A toy robot's head wears a round black ear pod on each side; we need 200,000 a year. Take the centre of the pod's outer face, in the plane of its edge, as datum, with depth measured inwards along its axis.

The head is two shells, front and rear, that meet in a plane through this axis. Together they form a round hole 17.8 mm across, and the head's curved skin meets the hole's edge 2 to 3 mm deep, 2.9 mm at the front. Above and below the hole, ribs 1.1 mm thick cross the seam. Their near sides are 9.35 mm from the axis, they run from the skin to at least 8.3 mm deep, and they may be slotted. Behind them there is room out to 11.1 mm from the axis. The pod may be 6.3 mm deep.

A groove along the cheek runs into the hole's front edge at mid-height and should end in a visible detail; the shells can be notched for it.

The pod must stay in under a 90 N pull. The line has no time for glue here.

Since the head closes round the pod, the shells can hold it. Two tabs, 3.6 mm wide and 1.5 thick, reach 10.7 mm from the axis, through slots in the ribs. Once the head is shut they cannot leave. Each tab takes half of a 90 N pull, 1.1 mm from its root: 45 x 1.1 / 1.35 = 37 MPa, which ABS just carries.

The body is a cup 17.6 mm across, 0.1 mm clear of the hole all round, and 6.2 mm deep. Its side wall is 1.3 mm, so it cools evenly and shows no sinks. Black ABS needs no paint.

A 1.3 mm nub ends the cheek groove. I put one at the front and one at the rear, so the same moulding fits either side of the head and one tool makes all 200,000.

The face is slightly domed, with a hub ring, a rim groove and a sunk fan. All of these open outwards, and the tool parts on the pod's back without slides.

The part in CadQuery (millimetres):

```python
"""Side pod. The edge of its face is on z = 0, the dome rises 0.4 above that, and +x is up."""

import cadquery as cq

FRONT, REAR = -1, 1  # the sign of y on the robot's right side; on its left the two change places
POD_R, POD_FACE_R, POD_H, POD_WALL, POD_HUB_R = 8.8, 7.4, 6.2, 1.3, 2.7
POD_NUB_D, POD_NUB_TOP, POD_FLUTES = 1.3, -2.1, (160, 200)  # a nub ends each cheek line; two flutes on the lower rim
POD_TAB = 1.9
POD_TAB_W = 3.6
POD_TAB_T = 1.5


def turned(profile):
    """A solid of revolution through the corners (radius, height), about the z axis."""
    return cq.Workplane("XZ").polyline(profile).close().revolve(360, (0, 0, 0), (0, 1, 0))


def ring(radius, tube_r, height):
    """A torus about the z axis, with its centre at the given height."""
    return cq.Workplane("XZ").moveTo(radius, height).circle(tube_r).revolve(360, (0, 0, 0), (0, 1, 0))


pod = (
    cq.Workplane("XZ")
    .moveTo(0, 0.4)
    .threePointArc((POD_FACE_R / 2, 0.3), (POD_FACE_R, 0))
    .threePointArc((POD_R - 0.5, -0.7), (POD_R - 0.1, -1.8))
    .lineTo(POD_R, -POD_H)
    .lineTo(POD_R - POD_WALL, -POD_H)
    .lineTo(POD_R - POD_WALL - 0.1, -2.2)
    .lineTo(POD_FACE_R - 0.9, -POD_WALL)
    .lineTo(0, 0.1 - POD_WALL)
    .close()
    .revolve(360, (0, 0, 0), (0, 1, 0))
)

tab_x = POD_R + (POD_TAB - 1) / 2
tabs = (
    cq.Workplane("XY", origin=(0, 0, -POD_H))
    .pushPoints([(tab_x, 0), (-tab_x, 0)])
    .rect(POD_TAB + 1, POD_TAB_W)
    .extrude(POD_TAB_T)
)
pod = pod.union(tabs)

r = POD_NUB_D / 2
nub = turned([(0, -POD_H), (r, -POD_H), (r - 0.06, POD_NUB_TOP - 0.4), (r - 0.4, POD_NUB_TOP), (0, POD_NUB_TOP)])
for side in (FRONT, REAR):
    pod = pod.union(nub.translate((0, side * POD_R, 0)))

flute = cq.Workplane("XY").sphere(1).translate((POD_R + 0.1, 0, -0.15))
for angle in POD_FLUTES:
    pod = pod.cut(flute.rotate((0, 0, 0), (0, 0, 1), angle))

# the sunk fan above the hub
fan = (
    cq.Workplane("XY", origin=(0, 0, -0.25))
    .circle(POD_FACE_R - 0.9)
    .circle(POD_HUB_R + 0.9)
    .extrude(1)
    .intersect(
        cq.Workplane("XY", origin=(0, 0, -0.25))
        .polyline([(0.4, 0), (7, 9), (9, 0), (7, -9)])
        .close()
        .extrude(1)
    )
)

result = (
    pod.cut(fan)
    .cut(ring(POD_HUB_R, 0.45, 0.5))
    .cut(ring(POD_FACE_R - 0.35, 0.4, 0.2))
    .cut(cq.Workplane("XY").sphere(1).translate((-POD_FACE_R + 1.9, 0, 0.8)))
)
```
